- Closes a hydraulic tank and carries its motor and pump, 37 kg; they lift out with it.
- Datum: tank's centre, x along the 360 side, y along the 500 side.
- Rim: 360 x 500 outside, 28 wide, with M8 threads at x = 0 and ±166, y = 0 and ±236, none at the centre.
- A baffle crosses the tank at y = 110. The pump draws from the larger side; oil returns on the smaller one.
- Motor and pump set: body 180 across passes down into the tank; four M12 bolts on a 215 circle reach 12 past its flange, which is 250 across.
- Return filter: bowl 66 across, two M6 screws 96 apart.
- Also needed: two G1/2 ports, for a breather and the pump's pressure line. No pressure joint may be in the tank's walls.
- 24 a year.

Everything hangs from this plate, so its threads and stiffness decide the thickness. At 12 mm, the M12 bolts get one diameter of thread and the G1/2 fittings over six turns, with no welded bosses to leak.

It is mild steel plate, cut by laser with all its openings, then tapped and painted. It matches the rim, 360 x 500, with eight 9 mm holes for the M8 screws.

The motor's opening is 186 mm, 3 mm clear of the set all round. It stands at y = -60, near the middle of the larger compartment, which leaves 87 mm of plate on either side. The filter goes through a 67 mm hole at x = 50, y = 165, beyond the baffle, so returning oil can't run straight to the pump.

The breather's port at x = -120, y = 175 and the pressure port at x = -50, y = 170 share that end, clear of the motor's flange.

The model, in CadQuery:

```python
"""Tank lid. All the oil leaves and returns through it, so that the walls have no joint under pressure."""

import cadquery as cq

CLEAR = {5: 5.5, 6: 6.6, 8: 9, 10: 11, 12: 13.5, 14: 15.5, 20: 22}  # clearance holes
G_HALF = 20.96
TANK_D = 360
TANK_W = 500
RIM_W = 28
LID_T = 12
LID_SCREW = 8
LID_SCREWS = [(a * (TANK_D - RIM_W) / 2, b * (TANK_W - RIM_W) / 2) for a in (-1, 0, 1) for b in (-1, 0, 1) if a or b]
MOTOR_V = -60
MOTOR_PCD = 215
BELL_HOLE = 186
BREATHER_AT = (-120, 175)
FILTER_AT = (50, 165)
FILTER_BOWL = (66, 150)
FILTER_BOLTS = 96
BULKHEAD_AT = (-50, 170)

FILTER_SCREWS = [(FILTER_AT[0] + k * FILTER_BOLTS / 2, FILTER_AT[1]) for k in (-1, 1)]

result = (
    cq.Workplane("XY")
    .box(TANK_D, TANK_W, LID_T)
    .edges("|Z")
    .fillet(4)
    # ports
    .faces(">Z")
    .workplane(origin=(0, 0, 0))
    .pushPoints([(0, MOTOR_V)])
    .hole(BELL_HOLE)
    .pushPoints([BREATHER_AT, BULKHEAD_AT])
    .hole(G_HALF)
    .pushPoints([FILTER_AT])
    .hole(FILTER_BOWL[0] + 1)
    # screw holes
    .pushPoints(LID_SCREWS)
    .hole(CLEAR[LID_SCREW])
    .pushPoints(FILTER_SCREWS)
    .hole(6)
    .center(0, MOTOR_V)
    .polarArray(MOTOR_PCD / 2, 45, 360, 4)
    .hole(12)
)
```
